- Job: press the outer end of a disc drive's guide rod up against its tilt screw, at every setting.
- Datum: spindle axis, chassis outer face z = 0. Sizes in mm.
- Rod: 2.97 in diameter, along x, at y 25.2, z -3.99. Reach it near x 80. The screw, at x 86.6, moves it 0.75 up or down.
- Force: about 4 N at the middle setting, 3 to 6 N over the range.
- Chassis underside: z -0.91 along y 46.6, up to x 62.5, then open to x 71.5. A slot, 8.4 x 1.5, lies at (19.8, 46.6).
- Holds: a notch at x 3.7 to 4.6, y 35.0 to 37.5, floor z -1.81; another at x 81 to 81.9, y 33.3 to 35.3, floor z -6.37.
- A flat cable runs below at z -3.3, to x 71.
- The feed motor's terminal block lies below too: x 65.2 to 69.2, y 44.0 to 47.2, top at z -2.5.
- 500,000 a year.

The force must change little over 1.5 mm of rod movement, which calls for a long, soft spring. I run 0.9 mm wire along the chassis' underside from one notch to the other.

At the outer notch the wire becomes a lever. Measured from the spine, the rod lies 21.4 mm to the side, the outer notch 12.4 mm and the inner notch 10.3 mm. Balanced about these and the chassis' edge at x 62.5, 6 N on the rod puts 9.4 N on the outer notch and 1.2 N on the inner one. The inner notch is 58.4 mm from that edge, where the wire bends most: 70 N mm, or 32 x 70 / (π x 0.9³) = 980 MPa. The spine's twist, 12 N mm, adds little. Only spring-hard wire takes this; I choose 301 stainless.

Two humps rise into the slot and the opening, and keep the spine from wandering. The spine is arched when free and its load draws it nearly straight, so it stays between the chassis and the cable.

The outer hump's foot, at x 70.1, stands at z -1.9 for the sake of the motor's terminal block. The wire clears the block by nearly 0.5 mm at the middle setting, and by about 0.25 mm with the rod at its highest, when the spine sinks there by some 0.25 mm. With its foot at z -2.15, level with the inner hump's, it would clear by only about 0.05 mm.

The wire former overbends the arch, humps and legs to set the preload. The forces are estimates until measured.

CAD program (FreeCAD, mm):

```python
"""Main rod spring."""

from math import tan

import FreeCAD as App
import Part
from FreeCAD import Vector

SHEET = 0.91
PAD_DROP = 0.38
HOOK_DROP = 2.6
HUMP_XS, HUMP_YS, HUMP_SLOT = (19.8, 66.7), (-36.4, 46.6), (8.4, 1.5)
PLATE_T = 1.21
PLATE_Z = -(SHEET + PAD_DROP + PLATE_T)
ROD_D = 2.97
MAIN_Y = 25.2
ROD_Z = PLATE_Z - ROD_D / 2
WIRE_D, WIRE_BEND = 0.9, 1.3
CAMBER = 0.3
CAMBER_R = 2000
UNDER_PLATE = -SHEET - WIRE_D / 2
ON_HOOK = WIRE_D / 2 - HOOK_DROP
UNDER_ROD = ROD_Z - (ROD_D + WIRE_D) / 2
HUMP_Z, FINGER_Y, OUTER_FINGER_Y = 0.1, 36.3, 34.2
FOOT_Z = -1.9  # of the outer hump, which clears the motor's terminal block with the rod at its highest


def spine(y, z):
    """The stretch of a long spring under the chassis, with one hump in the slot and one in the opening, drawn as it sits under load. It is arched when free, and its load draws it nearly straight."""
    a, b = HUMP_XS[0] + HUMP_SLOT[0] / 2 - 0.1, HUMP_XS[1] - HUMP_SLOT[0] / 2 + 0.1
    foot = a + 2.5 * (UNDER_PLATE - z)  # the inner hump's flank stays at the end of its slot
    return [(a - 8, y, ON_HOOK), (a - 3.5, y, HUMP_Z), (foot, y, z - CAMBER), ((foot + b) / 2, y, z, CAMBER_R), (b, y, z), (b + 3.2, y, HUMP_Z), (b + 7.5, y, FOOT_Z)]


MAIN_PATH = [(5.4, FINGER_Y, UNDER_PLATE), (2.9, FINGER_Y, UNDER_PLATE), (2.9, 43.4, -1.7), (2.9, HUMP_YS[1], ON_HOOK), *spine(HUMP_YS[1], UNDER_PLATE),
             (83.2, HUMP_YS[1], -3.1), (83.2, 38, UNDER_ROD), (83.2, OUTER_FINGER_Y, UNDER_ROD), (80.3, OUTER_FINGER_Y, UNDER_ROD), (80.3, MAIN_Y - 2.5, UNDER_ROD)]


def wire_corners(path):
    """The places of a wire's corners (x, y, z) or (x, y, z, radius), and their radii."""
    return [Vector(*c[:3]) for c in path], [c[3] if len(c) == 4 else WIRE_BEND for c in path]


corners, radii = wire_corners(MAIN_PATH)
edges = []
start = corners[0]
for a, b, c, radius in zip(corners, corners[1:], corners[2:], radii[1:]):
    ahead, onward = (b - a).normalize(), (c - b).normalize()
    angle = ahead.getAngle(onward)
    reach = radius * tan(angle / 2)
    bend_start, bend_end = b - ahead * reach, b + onward * reach
    bend_middle = b + (onward - ahead).normalize() * (reach * tan(angle / 4))
    edges.append(Part.LineSegment(start, bend_start).toShape())
    edges.append(Part.Arc(bend_start, bend_middle, bend_end).toShape())
    start = bend_end
edges.append(Part.LineSegment(start, corners[-1]).toShape())
path = Part.Wire(edges)

profile = Part.Wire([Part.Circle(corners[0], corners[1] - corners[0], WIRE_D / 2).toShape()])
result = path.makePipeShell([profile], True, False)
Part.show(result)
```
